Between a centrifuge's motor and its removable rotor sits this coupling, which must centre the rotor at 7,500 rpm, drive and brake it, and let go to a pull by hand of about 20 N. All heights are from the shaft's upper end. The shaft is 3.17 mm across with a flat 1.2 mm from its centre, and its last 8 mm are knurled to 3.3 mm.

The rotor has a conical seat, 20 mm across at 7.5 mm below the shaft end and 20° a side. Above it is a socket of 12.2 × 15.7 mm at its narrowest, with corners on 17.7 mm, open at the top. Two ledges in the socket's short sides lie 2.3 mm above the shaft end and reach 8.6 mm from the axis. Below, the shaft leaves the motor's cover through a 13 mm opening with a 16 mm rim, 11.5 mm down, which spills must not enter. Make 20,000 a year.

The rotor has to snap on and off many times, so the hub is moulded in acetal, which springs back well.

Two fingers, 4.6 mm wide and 1.2 mm thick at the tip, are cut free in the head. Each bead bends in 0.6 mm to pass the socket, about 10.5 mm above the root: a strain of 1.5 × 1.3 × 0.6 / 10.5² = 1.1%. Spinning throws the fingers outward, so the hold tightens with speed.

The flats carry torque with 0.1 mm of play, and the cone alone centres the rotor.

The bore grips only the top 8.5 mm of the shaft, at 3.07 mm with a matching flat. Below that it opens out, so the press fit is short. A 25 mm collar overhangs the cover's 16 mm rim and throws liquid clear, while a slim 6 mm sleeve goes down through the opening with room to move.

The part in CadQuery (millimetres):

```python
"""Hub. Z points up, and the shaft's upper end lies at Z = 85."""

from math import radians, sqrt, tan
import cadquery as cq

hub_z, hub_top, hub_flats, hub_l, hub_d, hub_play = 77.5, 90, 12, 15.5, 17.5, 0.1
finger_w, finger_t, finger_y, bead_w, bead_h, bead_z = 4.6, 1.2, 7, 2.4, 0.6, 87.3
collar_d = 25
sleeve_end = 70.5
cone_d = 20
cone_h = 2.2
cone_angle = 20
motor_z = 64
shaft_d = 3.17
shaft_flat = 1.2
shaft_l = 21


def post(d, z0, z1, taper):
    """A drafted boss or core pin: d across at z0, wider toward z1."""
    h = abs(z1 - z0)
    return cq.Solid.makeCone(d / 2, d / 2 + h * tan(radians(taper)), h, cq.Vector(0, 0, z0), cq.Vector(0, 0, z1 - z0))


def pad(at, w, l, z0, z1, taper):
    """A drafted rib or pocket: w by l at z0, wider toward z1."""
    h = abs(z1 - z0)
    grow = h * tan(radians(taper))
    plane = cq.Plane(origin=(*at, z1), xDir=(1, 0, 0), normal=(0, 0, z0 - z1))
    return cq.Workplane(plane).rect(w + 2 * grow, l + 2 * grow).extrude(h, taper=taper)


def hub_head():
    """Two flats that drive the rotor, between round corners."""
    return pad((0, 0), hub_flats, hub_l, hub_top, hub_z, 0.5).intersect(cq.Workplane(obj=post(hub_d, hub_top, hub_z, 0.5)))


def hub_cone(height):
    # The rotor seats and centres on this cone alone
    return post(cone_d, hub_z, hub_z + height, -cone_angle)


def shaft(d):
    r, flat = d / 2, shaft_flat + (d - shaft_d) / 2
    y = sqrt(r**2 - flat**2)
    return (
        cq.Workplane("XY", origin=(0, 0, motor_z))
        .moveTo(flat, y)
        .threePointArc((-r, 0), (flat, -y))
        .close()
        .extrude(shaft_l)
    )


def hub_hollows():
    # Coring beside the shaft and under the cone
    return [pad((s * x, 0), 1.2, l, top, hub_z - 2, 0.5) for x, l, top in ((3.9, 4.6, hub_top - 2), (7.2, 7, hub_z + 0.5)) for s in (-1, 1)]


ledge, root = hub_l / 2 + hub_play, hub_l / 2 - 0.2

hub = hub_head().faces(">Z").edges().chamfer(0.6).union(cq.Workplane(obj=hub_cone(cone_h)))
for s in (-1, 1):
    hub = hub.cut(pad((0, s * 7), finger_w + 2.4, 6.2, hub_z, hub_top + 1, 0.5))

finger = pad((0, finger_y), finger_w, finger_t, hub_top - 0.3, hub_z, 0.5)
bead = (
    cq.Workplane("YZ")
    .polyline([(root, bead_z - 0.42), (ledge + bead_h, bead_z + 0.3), (ledge + bead_h, bead_z + 0.9), (root, bead_z + 2)])
    .close()
    .extrude(bead_w / 2, both=True)
)
clip = finger.union(bead)
for a in (0, 180):
    hub = hub.union(clip.rotate((0, 0, 0), (0, 0, 1), a))  # drawn free: each bead presses 0.2 into its ledge, and holds the rotor down on the cone

collar = cq.Workplane("XY", origin=(0, 0, hub_z - 2)).circle(collar_d / 2).extrude(2)
hub = hub.union(collar).union(cq.Workplane(obj=post(6, sleeve_end, hub_z - 1, 1)))
hub = hub.cut(shaft(shaft_d - 0.1))
hub = hub.cut(cq.Workplane(obj=post(shaft_d + 0.1, hub_z - 1, sleeve_end, 1)))
for hollow in hub_hollows():
    hub = hub.cut(hollow)

hub = hub.faces(">Z").workplane(origin=(0, 0, hub_top)).cskHole(2, 4, 120, depth=hub_top - motor_z - shaft_l)
hub = (
    hub.faces(">Z")
    .workplane(origin=(0, 0, hub_top))
    .pushPoints([(-3.7, 0), (3.7, 0)])
    .circle(2.8 / 2)
    .cutBlind(-0.15)  # ejector pads
)

result = hub
```
